Two upright members carry the front of a mower's protective cage, one on each side. Design one that serves both.

Heights are from the lower edge of its foot bracket, which is 100 mm high and meets the member's rear side. The member's axis is vertical and lies its own radius ahead of the bracket's front edge. At 255 mm the axis meets that of a sloping tube of 34 mm outside diameter, which runs on 489 mm rearward, 245 mm outward and 260 mm up. A plate joins the member's rear side from 210 to 239 mm.

The worst load is 1 kN, rearward at the upper joint, from a branch; assume this member takes it alone. The bracket is rigid. Rain, mud and knocks. 600 a year.

The sloping tube is 34 mm, and a clean mitre needs the same diameter on both sides, so I take 34 × 2 mm tube in S235. From the bracket's top to the joint is 155 mm. With 1 kN there, 155 N m on 1,520 mm³ gives 102 MPa, well below 235.

The tube is simply sawn. The lower end is square and stands 3 mm below the bracket's edge, so the length to the joint is 258 mm on the axis. The sloping tube leans 64.6 degrees from the vertical, and the upper end is cut at half of that, 32.3 degrees from square, so that both tubes show the same oval to the weld.

With one square end and one mitre, the same piece is turned about its axis to suit left or right. It is powder-coated after the cage is welded.

The part in CadQuery (millimetres):

```python
"""Lower post. z points up from its square lower end, 3 mm below the foot bracket's lower edge; x points toward the sloping tube."""

from math import radians, tan
import cadquery as cq

CAGE_TUBE, POST_X, POST_Y, POST_Z = (34, 2), -598, 240, (212, 470)
CAGE_CORNER = (-109, 485, 730)

d, wall = CAGE_TUBE
length = POST_Z[1] - POST_Z[0]

# The mitre halves the bend between the post and the sloping tube
up = cq.Vector(0, 0, 1)
knee, corner = cq.Vector(POST_X, POST_Y, POST_Z[1]), cq.Vector(*CAGE_CORNER)
bend = up.getAngle(corner - knee)
rise = d * tan(bend / 2)

tube = cq.Workplane("XY").circle(d / 2).circle(d / 2 - wall).extrude(length + 2 * d)
mitred = (
    cq.Workplane("XZ")
    .polyline([(-d, 0), (d, 0), (d, length - rise), (-d, length + rise)])
    .close()
    .extrude(d, both=True)
)

result = tube.intersect(mitred)
```
